Cables pass through the hollow input shaft of a robot's forearm reducer. That shaft spins at up to 7,330 rpm, while the cables only twist slowly as the forearm turns. They must never touch it.

Datum: the reducer's output face, on the axis; minus is back through the reducer (mm).

- Shaft: outside 22, bore 18, from -1 back to -37.5.
- A cable connector begins at -50.5. It doesn't turn with the forearm.
- Output ring: flat from diameter 22 outward, and turning with the forearm.
- Forearm: a recess of diameter 27 from 0 to 3, then a bore of 21 through to 8.
- To pass: two leads of 5.5, two air lines of 3.2 and one lead of 3, twisting up to 190° each way.
- 10 a year.

I need a tube that turns no faster than the forearm, so it has to be held by the forearm. A flange of 26.6 mm sits in the forearm's recess and is trapped by the output ring. It is 2.8 mm thick in the 3 mm recess, so it never keeps the joint's faces apart. No screw or glue is needed.

The tube is 17 mm outside and 15 inside. Centred, that leaves 0.5 mm all round in the spinning shaft. The nose's play lets the tube shift by 0.1 mm, and the flange's 0.2 mm of play lets it tip by 0.3 mm at the shaft's end, so at worst 0.1 mm is left there. It clears, but only just: the flange must not be turned thinner than 2.8 mm, nor the nose smaller than 20.8 mm, nor the tube larger than 17 mm. The five lines fill about 40 % of the bore, so they can twist freely. The tail ends at -41, which is 3.5 mm past the shaft's end and well short of the connector.

In front, a 20.8 mm nose passes through the forearm's wall and stands 1 mm proud. Its mouth is flared, so the leads bend over plastic and not over a metal edge. Acetal turns cleanly to a 1 mm wall and slides dry if the shaft should brush it.

The part in CadQuery (millimetres):

```python
"""J4 liner."""

import cadquery as cq

LINER_FLANGE, LINER_PLAY = 3, 0.2
tube, bore, length = 17, 15, 41
flange, nose_diameter, nose_high = 27, 21, 9  # the flange lies captive between a reducer's output and the next link

rim = (flange - 2 * LINER_PLAY) / 2
nose = (nose_diameter - LINER_PLAY) / 2
thick = LINER_FLANGE - LINER_PLAY

outside = [
    (tube / 2 - 0.3, -length),
    (tube / 2, 0.8 - length),
    (tube / 2, 0),
    (rim, 0),
    (rim, thick),
    (nose, thick),
    (nose, nose_high - 0.5),
    (nose - 0.5, nose_high),
]
inside = [
    (bore / 2, -length),
    (bore / 2, nose_high - 1),
    (bore / 2 + 1, nose_high),
]

result = (
    cq.Workplane("XZ")
    .polyline(outside + inside[::-1])
    .close()
    .revolve(360, (0, 0, 0), (0, 1, 0))
)
```
